- Carries the upright steering pin at each end of a field robot's front axle. 40 a year.
- Datum: underside of the axle beam, z = 0. The beam is a welded steel box, 170 mm high, with 8 mm flanges 76 mm wide, and webs whose inner faces are 24 mm each side of the pin's axis.
- Two flanged bronze bushes, 40 × 50 × 40, flange 58 × 5, one pressed in from each end, flanges outside.
- A thrust bearing 60 mm across lies under the lower flange, from z = −5 to −18, on a shoulder of the pin. A 3.55 mm O-ring lies round it on that shoulder.
- Radial load: 19 kN at the lower bush, 17 kN at the upper. Thrust: 7.8 kN.
- Greased through an M10 nipple at the front.
- Works just above wet soil, and is hosed down.

This is a round piece with stepped bores that gets welded into a beam, so I turn it from S355 hollow bar. An outside diameter of 70 mm fits within the 76 mm flanges and leaves 10 mm of wall round the bushes.

Each end has a 50 mm seat, 38 deep, for the 35 mm of bush behind the flange. Between the seats the bore is 42 mm, so only the bushes touch the pin, and the space holds grease. The M10 thread enters there at mid-height and feeds both bushes.

Below the beam the boss continues as a 15 mm skirt, bored to 60.4. It centres the thrust bearing and covers most of it. A gap of 3 mm remains above the pin's shoulder, and the 3.55 mm O-ring closes it against soil. The bearing's thrust goes through the bush flange into the boss.

The model, in OpenSCAD:

```openscad
// Kingpin boss.

$fn = 96;

BOSS_D = 70;
BEAM_H = 170;
BUSH_OUT = 50;
THRUST_D = 60;
BOSS_SKIRT = 15;  // the boss's skirt centres and covers the thrust bearing
NIPPLE = 10;

// A turned diameter with a chamfer at each end.
function plain(diameter, start, end, edge = 1) = [
    [diameter - 2 * edge, start],
    [diameter, start + edge],
    [diameter, end - edge],
    [diameter - 2 * edge, end]
];

KINGPIN_BOSS = plain(BOSS_D, -BOSS_SKIRT, BEAM_H, 0.5);
KINGPIN_BORE = [
    [THRUST_D + 1, -BOSS_SKIRT],
    [THRUST_D + 0.4, 0.3 - BOSS_SKIRT],
    [THRUST_D + 0.4, 0],
    [BUSH_OUT + 2, 0],
    [BUSH_OUT, 1],
    [BUSH_OUT, 38],
    [42, 38],
    [42, BEAM_H - 38],
    [BUSH_OUT, BEAM_H - 38],
    [BUSH_OUT, BEAM_H - 1],
    [BUSH_OUT + 2, BEAM_H]
];

// The closed section of a turned piece from its outside and its bore, both by rising z.
function ring_profile(outside, bore) =
    concat(outside, [for (i = [len(bore) - 1 : -1 : 0]) bore[i]]);

// A revolve about z of [diameter, z] points.
module turned(profile) {
    rotate_extrude()
        polygon([for (p = profile) [p[0] / 2, p[1]]]);
}

difference() {
    turned(ring_profile(KINGPIN_BOSS, KINGPIN_BORE));
    translate([0, 0, BEAM_H / 2])
        rotate([90, 0, 0])
            cylinder(d = NIPPLE, h = BOSS_D);
}
```
